- Kiosk corner post, for the two corners where, seen from outside, the long wall is left and the end door right.
- Datum: outer corner, ground level. The post stands on the base at 120 mm and ends at the eaves, 2,325 mm.
- Both visible faces are 100 mm wide. Door and wall lie flush with them, against stops 34 mm behind the faces.
- Door: about 50 kg, centre of mass 550 mm from its hinges. Four hinges at heights 370, 1,510, 1,800 and 2,085 mm, 81 mm from the corner. Each has an M8 screw, put in from inside, and 6 mm pegs 30 mm above and below.
- Wall: three 5.5 mm screws, 118 mm from the corner, at 400, 1,170 and 1,940 mm.
- Top rails start 100 mm from the corner, from 2,225 mm up; their own stops hang down to 2,195 mm.
- Outdoors, IP43. 400 a year.

One folded sheet can give both faces, both rebates and both stops, so none of these has to be added. I use 2 mm S235, laser-cut with all its holes, then folded five times with a 4 mm inside radius and painted.

The section stays open toward the room. That is what lets a hand reach the hinge screws from behind; a closed tube would not.

The rebates are 34 mm deep and the stops 30 mm wide, which gives the door's seal and the wall's screws a flat face. The stops are cut away above 2,194 mm, because the top rails' stops come down to 2,195 mm in the same plane. The same cut takes the last 7 mm of each rebate's side wall. On the door side that alone would leave a hole 7 mm wide and 31 mm high under the top rail, which leads past the door's seal into the open post and so into the room: this corner would miss IP43. So there the side wall runs on as a straight tab, 9 mm deep and 32 mm high, from 2,195 to 2,227 mm, and the top rail's end butts against it. A 1 mm slit parts the tab from the folded stop, and runs on under the top rail's stop. Before painting, the rail's end is welded to the tab and the slit is welded shut, both without a gap, and ground flush where the door's seal lies.

The door's weight is a light load: 50 x 9.81 x 550/1,715 = 157 N of pull at the top hinge. Each hinge gets a 9 mm hole for its screw and two 6.2 mm holes, in which the pegs fix its position.

The part in CadQuery (millimetres):

```python
"""Mirrored corner post."""

import cadquery as cq

CLEAR = {4: 4.5, 4.8: 5.5, 5: 5.5, 5.5: 6.5, 6: 6.6, 8: 9, 10: 11, 12: 13.5, 16: 17.5}
BASE = 120
EAVES = 2325
SHEET, BEND_R = 2, 4  # one inside radius for all panel work
BEND_CLEAR = SHEET + BEND_R + 1
POST, REBATE, STOP = 100, 34, 30  # face of posts and top rails; depth and width of the rebate for doors and walls
LINTEL = EAVES - POST
WALL_SCREW = 18
WALL_SCREW_Z = (400, 1170, 1940)
HINGES = (370, 1510, 1800, 2085)
HINGE_SCREW = 19
HINGE_PEGS = (-30, 30)


def upright_edges(body, corners):
    """The upright edges that stand on the given (x, y) corners."""
    return body.edges("|Z").filter(
        lambda e: any(abs(e.Center().x - x) < 0.1 and abs(e.Center().y - y) < 0.1 for x, y in corners)
    )


def make_corner_post():
    end = POST + STOP
    face = [(REBATE, POST), (0, POST), (0, 0), (POST, 0), (POST, REBATE)]
    back = [
        (REBATE + SHEET, POST - SHEET),
        (SHEET, POST - SHEET),
        (SHEET, SHEET),
        (POST - SHEET, SHEET),
        (POST - SHEET, REBATE + SHEET),
    ]
    profile = (
        [(REBATE, end)] + face + [(end, REBATE), (end, REBATE + SHEET)] + back[::-1] + [(REBATE + SHEET, end)]
    )
    post = cq.Workplane("XY", origin=(0, 0, BASE)).polyline(profile).close().extrude(EAVES - BASE)

    # the two rebate bends turn the other way from the three post corners
    inside = [face[0], *back[1:4], face[4]]
    outside = [back[0], *face[1:4], back[4]]
    post = upright_edges(post, inside).fillet(BEND_R)
    post = upright_edges(post, outside).fillet(BEND_R + SHEET)

    # room for the top rails' stops
    low = REBATE - BEND_CLEAR
    bottom = LINTEL - STOP - 1
    room = cq.Workplane("XY", origin=(low, low, bottom)).box(
        end - low, end - low, EAVES - bottom, centered=False
    )

    # the door rebate's side wall runs on straight, to shut the hole under the top rail;
    # the slit below this tab is welded shut with the rail
    tab = cq.Workplane("XY", origin=(low, POST - SHEET, LINTEL - STOP)).box(
        REBATE + SHEET - low, SHEET, STOP + SHEET, centered=False
    )

    hinge_screws = (
        cq.Workplane("YZ")
        .pushPoints([(POST - HINGE_SCREW, z) for z in HINGES])
        .circle(CLEAR[8] / 2)
        .extrude(SHEET)
    )
    hinge_pegs = (
        cq.Workplane("YZ")
        .pushPoints([(POST - HINGE_SCREW, z + dz) for z in HINGES for dz in HINGE_PEGS])
        .circle(6.2 / 2)
        .extrude(SHEET)
    )
    wall_screws = (
        cq.Workplane("XZ", origin=(0, REBATE, 0))
        .pushPoints([(POST + WALL_SCREW, z) for z in WALL_SCREW_Z])
        .circle(CLEAR[5.5] / 2)
        .extrude(-SHEET)
    )
    return post.cut(room).union(tab).cut(hinge_screws).cut(hinge_pegs).cut(wall_screws)


result = make_corner_post().mirror("YZ")
```
